The soft cover over a prosthetic shin is slit down the back of the calf so that it can be sprung on. Something must hold the slit shut at two heights and open by hand whenever the knee is serviced.

- Cover: flexible plastic, 2.2 mm thick; the slit is 6 mm wide.
- Holes: a pair of 5 mm, 20 mm apart, one on each side of the slit.
- The calf is rounded: at the holes' outer edges its surface lies 1.3 mm (upper pair) or 1.6 mm (lower pair) below the crown between them.
- Trousers slide over it, so it should be low and free of edges.
- It meets sweat and rain, and must not be a loose screw that gets lost.
- 2,000 a year, two to a leg.

A strap with two studs buttons the slit shut without tools or metal. It is injection moulded in TPU, soft enough for its barbs to strip out of the mould and to pass the cover's holes again and again.

The strap is 32 × 12 mm with round ends, 2 mm thick, and its upper edge is rounded against cloth. The studs stand 20 mm apart and fill the 5 mm holes. Their barbs are 5.8 mm across, so 0.4 mm catches all round. A 2.2 mm hole through each stud lets the barb fold inward as it is pushed in.

The strap lies on the crown of the calf, so the barbs must reach past the fall of the surface as well as the wall: 1.6 + 2.2 = 3.8 mm below the crown at the lower pair. They are set that deep. At only the wall's thickness below the crown, they would not come through.

The strap is curved along its length, to a radius of 58 mm on its underside, while the studs stay parallel to suit the holes. The ends of a flat strap, 16 mm from the middle, would stand about 2.2 mm (upper pair) or 2.7 mm (lower pair) off the calf, and a trouser hem could catch under their square lower edge. The curve drops them by 2.25 mm, so they lie within 0.5 mm of the calf at both heights, too close for a hem to get under.

The part in build123d (millimetres):

```python
"""Closure. A strap whose two barbed studs button the calf shut"""

from build123d import *

SHIN_WALL = 2.2
CLOSURE_PITCH = 20
CLOSURE_PIN = 5
CLOSURE_R = 58  # of the strap's underside, which follows the calf


def turned(outline, plane=Plane.XY):
    """A body of revolution about the plane's Z. Points are (radius, height); a third number is the radius of the arc that ends there."""
    with BuildPart() as piece:
        with BuildSketch(Plane(plane.origin, x_dir=plane.x_dir, z_dir=-plane.y_dir)):
            with BuildLine():
                for a, b in zip(outline, [*outline[1:], outline[0]]):
                    RadiusArc(a[:2], b[:2], b[2]) if len(b) > 2 else Line(a[:2], b)
            make_face()
        revolve(axis=Axis(plane.origin, plane.z_dir))
    return piece.part


r, neck = CLOSURE_PIN / 2, -SHIN_WALL - 1.6
with BuildPart() as strap:
    with BuildSketch(Plane.XY.offset(-3)):
        SlotOverall(CLOSURE_PITCH + 12, 12)
    extrude(amount=6)
    with Locations((0, 0, -CLOSURE_R)):  # leaves a curved strap, 2 thick, its underside's crown at 0
        Cylinder(CLOSURE_R + 2, 20, rotation=(90, 0, 0), mode=Mode.INTERSECT)
        Cylinder(CLOSURE_R, 20, rotation=(90, 0, 0), mode=Mode.SUBTRACT)
    fillet(strap.faces().sort_by(Axis.Z)[-1].edges(), 1)
    with GridLocations(CLOSURE_PITCH, 0, 2, 1):
        add(turned([(0, neck - 2), (r - 0.6, neck - 2), (r + 0.4, neck - 0.4), (r + 0.4, neck), (r, neck), (r, 0), (0, 0)]))
        Hole(1.1)

result = strap.part
```
